A tension spring throws the bolts of a safe door. One end hooks into the sliding carrier; I need the fixed anchor for the other end, on the inside of the door plate.

Measured up from the plate: the spring's axis is at 16.9 mm, and the carrier is a 3 mm sheet from 15.4 to 18.4 mm. It has a window 18 mm wide, in which both spring and anchor stand, and the window's end comes within 9 mm of the anchor's axis. The door's cover is at 50 mm. The hook is 1.6 mm wire and pulls with 28 to 44 N, parallel to the plate, at every opening of the door. It must not climb off.

The plate offers a blind hole, 8 mm wide and 5 mm deep, for locating. The plate is 12 mm mild steel and may be welded. One per safe, 800 a year.

The pull is small: 44 N at 16.9 mm bends a 10 mm post with 7.6 MPa at the plate. So 10 mm round is ample, and it leaves 4 mm to the end of the carrier's window.

The hook sits in a groove 3 mm wide, cut down to 6 mm and centred on the spring's axis. The 1.6 mm wire has room to turn there, and the full diameter above and below keeps it from climbing. The post ends 23 mm above the plate, 4.6 mm over the groove.

A foot, 7.9 mm in diameter and 4 mm long, drops into the blind hole and sets the position without a jig; the 10 mm shoulder rests on the plate and is welded round. That calls for weldable S235 instead of a leaded free-cutting steel. Foot and groove are turned in one chucking.

The model, in FreeCAD:

```python
"""Spring post."""

import FreeCAD as App
import Part
from FreeCAD import Vector

T = 3
STUD_D = 10
LINK_Z = 9
FOOT_D = 7.9
FOOT_L = 4
POST_H = 23
POST_NECK = 6
HOOK_W = 3
CRANK_Z = LINK_Z + T + 0.2
CARRIER_Z = CRANK_Z + T + 0.2
HOOK_Z = CARRIER_Z + T / 2


def make_ring(outside, bore, height):
    return Part.makeCylinder(outside / 2, height).cut(Part.makeCylinder(bore / 2, height))


stud = Part.makeCylinder(STUD_D / 2, POST_H)
foot = Part.makeCylinder(FOOT_D / 2, FOOT_L, Vector(0, 0, -FOOT_L))
groove = make_ring(STUD_D, POST_NECK, HOOK_W).translated(Vector(0, 0, HOOK_Z - HOOK_W / 2))
post = stud.fuse(foot).cut(groove).removeSplitter()

result = post
Part.show(result)
```
